Job: carry a manipulator's carriage on its lifting screw, a stainless 1/2-10 Acme with 12.7 mm crests and a 9.9 mm root.

Heights are measured down from the carriage's top face. The carriage is an aluminium plate 12.7 mm thick with a 22 mm bore on the screw's axis. Its underside has three M3 threads on a 28.5 mm circle. The nut is also the moving half of both end stops. At the top a 15 mm collar on the screw meets it level with the carriage's top face. The screw's full thread ends 6.6 mm below this collar. At the bottom it lands on a post, 25.4 mm outside and 14 mm inside, 20.7 mm down.

Normal load is 310 N, nearly always pressing the carriage down. A hard hand on the knob can push the nut against a stop with 4 kN. The thread is greased again after every 200 °C bake, but may run nearly dry for a while.

Stainless steel on a nearly dry thread would seize in a stainless nut, so I take aluminium bronze, CuAl10, strong enough for the stops too. The nut is turned from bar and its thread cut with a single point.

A flange 34 mm across and 4 mm thick sits under the carriage, so the main load presses on metal and the three M3 screws only keep the nut in place. The 21.9 mm body has 0.1 mm of play in its bore and can settle on the screw's line before they are tightened. A 4 mm tail below the flange lands on the post and keeps the 3 mm screw heads 1 mm clear of it.

Nearly seven turns bear, at about 1 MPa. At the top of the stroke the screw's thread ends inside the nut and only about five bear, at 1.4 MPa, or 18 MPa with 4 kN on the stop; the bronze stands both. The thread's lead-in leaves a ring only 0.8 mm wide for the upper stop. There 4 kN gives some 110 MPa, the hardest-worked spot, and the bronze stands it.

The model, in build123d:

```python
"""Lead nut. The carriage rests on its flange. z runs up from the tail's lower end, 20.7 below the carriage's top face."""

from math import cos, radians, sin, tan
from build123d import *

PLATE = 12.7
EDGE = 0.5
CLEARANCE = {3: 3.4, 4: 4.5, 5: 5.5, 6: 6.6, 8: 9.0}
SCREW_D = 12.7
LEAD = 2.54
ACME_FLANK = 14.5
SCREW_ROOT = 9.9
NUT_MINOR = 10.2
NUT_MAJOR = 13
THREAD_LEAD_IN = 1.6
NUT_D, NUT_PLAY = 22, 0.1
NUT_FLANGE_D, NUT_FLANGE_T, NUT_TAIL, NUT_BOLT_CIRCLE = 34, 4, 4, 28.5
NUT_L = PLATE + NUT_FLANGE_T + NUT_TAIL


def on_circle(d, angles, z=0, y=0):
    """Places at these angles on a circle of diameter d about (0, y)."""
    return [(d / 2 * cos(radians(a)), y + d / 2 * sin(radians(a)), z) for a in angles]


NUT_SCREW_ANGLES = (90, 210, 330)
UP = (0, 0, 1)
ON_BASE = (Align.CENTER, Align.CENTER, Align.MIN)


def profile(*points):
    """A closed outline in the XZ plane; for a turned piece the points are (radius, z)."""
    with BuildSketch(Plane.XZ, mode=Mode.PRIVATE) as outline:
        with BuildLine():
            Polyline(*points, close=True)
        make_face()
    return outline.sketch


def ring(outer, bore, z0, z1, mode=Mode.ADD):
    revolve(profile((bore / 2, z0), (outer / 2, z0), (outer / 2, z1), (bore / 2, z1)), Axis.Z, mode=mode)


def drill(places, way, d, depth):
    with Locations(*[Plane(p, z_dir=way) for p in places]):
        Cylinder(d / 2, depth, align=ON_BASE, mode=Mode.SUBTRACT)


def acme_groove(inner_d, outer_d, play, start, turns):
    """Cuts a right-hand Acme groove between two diameters; its middle crosses +X at the height start."""
    pitch_r = (SCREW_D - LEAD / 2) / 2
    flank = [(d / 2, LEAD / 4 + play / 2 + way * abs(d / 2 - pitch_r) * tan(radians(ACME_FLANK))) for d, way in ((inner_d, -1), (outer_d, 1))]
    section = profile(*flank, *[(r, -half) for r, half in reversed(flank)])
    with BuildLine(mode=Mode.PRIVATE) as path:
        Helix(LEAD, LEAD, pitch_r)
    one_turn = sweep(section, path.line, is_frenet=True, mode=Mode.PRIVATE)
    for turn in range(turns):
        add(Pos(0, 0, start + turn * LEAD) * one_turn, clean=False, mode=Mode.SUBTRACT)


def rims(part, d):
    """The circular edges of that diameter."""
    return part.edges().filter_by(GeomType.CIRCLE).filter_by(lambda edge: abs(2 * edge.radius - d) < 1e-3).sort_by(Axis.Z)


with BuildPart() as nut:
    ring(NUT_D - NUT_PLAY, NUT_MINOR, 0, NUT_L)
    chamfer(rims(nut, NUT_D - NUT_PLAY), EDGE)
    ring(NUT_FLANGE_D, NUT_D - NUT_PLAY, NUT_TAIL, NUT_TAIL + NUT_FLANGE_T)
    drill(on_circle(NUT_BOLT_CIRCLE, NUT_SCREW_ANGLES, NUT_TAIL), UP, CLEARANCE[3], NUT_FLANGE_T)
    chamfer(rims(nut, NUT_MINOR), THREAD_LEAD_IN)
    acme_groove(NUT_MAJOR, SCREW_ROOT, 0, -LEAD / 2, round(NUT_L / LEAD) + 1)

result = nut.part
```
